Each half of an air shower's roof is a pan folded from 1.0 DC01 sheet, open below and at both ends; this part closes one end flush with the pan's edge, keeps dust out of the roof and holds the pan's sides square during handling. With the middle of the pan's underside at that end as datum, the inner faces of its sides are 399 to the left and right and that of its top is 159 up, the two long bends have an inside radius of 5, the wall's flat top lies at the underside, and two roof rails inside end 21 from the edge. It becomes a permanent part of the pan, is wiped with isopropanol at 5 to 40 °C, and is needed 480 times a year.

A flat plate alone would have only its edge to join to the pan, so the cap is a shallow tray of 798 x 159 that slides in and lies with its flanges against the pan. It is laser-cut and folded from 1.0 DC01, the pan's own sheet, so the two can be spot-welded and powder-coated together.

All four flanges are 20 deep and point inward. Three are welded to the pan's sides and top, and the fourth stiffens the free lower edge and rests on the wall. At 20 they stop 1 short of the roof rails.

The pan's bends have an inside radius of 5, which a square-cornered tray would foul. Each flange therefore ends 5 before the corner, just where the pan's bend runs out into the flat. The same gaps let the four flanges be folded without touching each other. But they leave every corner open, because the flat stops 2 short of the pan there: some 11 mm² at each upper corner and 16 mm² at each lower one. Left so, they would let dust into the roof, so all four are filled with neutral silicone after the pan and cap are powder-coated. It goes in 5 deep, to grip behind the flat, and at the lower corners it is struck off level with the underside, so that the cap still rests on the wall.

The model, in CadQuery:

```python
"""Roof cap. The origin is the middle of its outer face, 79.5 above the brief's datum; x runs across the pan, y up and z into the roof."""

import cadquery as cq

MODULE_L = 800
ROOF_H = 160
SHEET = 1
SKIN_BEND = 5
FLANGE = 20


def folded(width, length, depth, t):
    """A sheet along y with its face on z = 0 and a flange bent up along each side."""
    outer = (
        cq.Workplane("XY")
        .box(width, length, depth, centered=(True, True, False))
        .edges("|Y and <Z")
        .fillet(2 * t)
    )
    inner = (
        cq.Workplane("XY", origin=(0, 0, t))
        .box(width - 2 * t, length, depth, centered=(True, True, False))
        .edges("|Y and <Z")
        .fillet(t)
    )
    return outer.cut(inner)


def tray(w, h, depth, t=SHEET, relief=SHEET / 2):
    """A sheet with its face on z = 0 and four flanges; the corners are relieved."""
    x, y = w / 2 - 2 * t, h / 2 - 2 * t
    ends = folded(w, 2 * (y - relief), depth, t)
    sides = folded(h, 2 * (x - relief), depth, t).rotate((0, 0, 0), (0, 0, 1), 90)
    return (
        cq.Workplane("XY")
        .box(2 * x, 2 * y, t, centered=(True, True, False))
        .union(ends)
        .union(sides)
    )


# The open corners are filled with neutral silicone after powder-coating.
result = tray(MODULE_L - 2 * SHEET, ROOF_H - SHEET, FLANGE, relief=SKIN_BEND - 2 * SHEET)
```
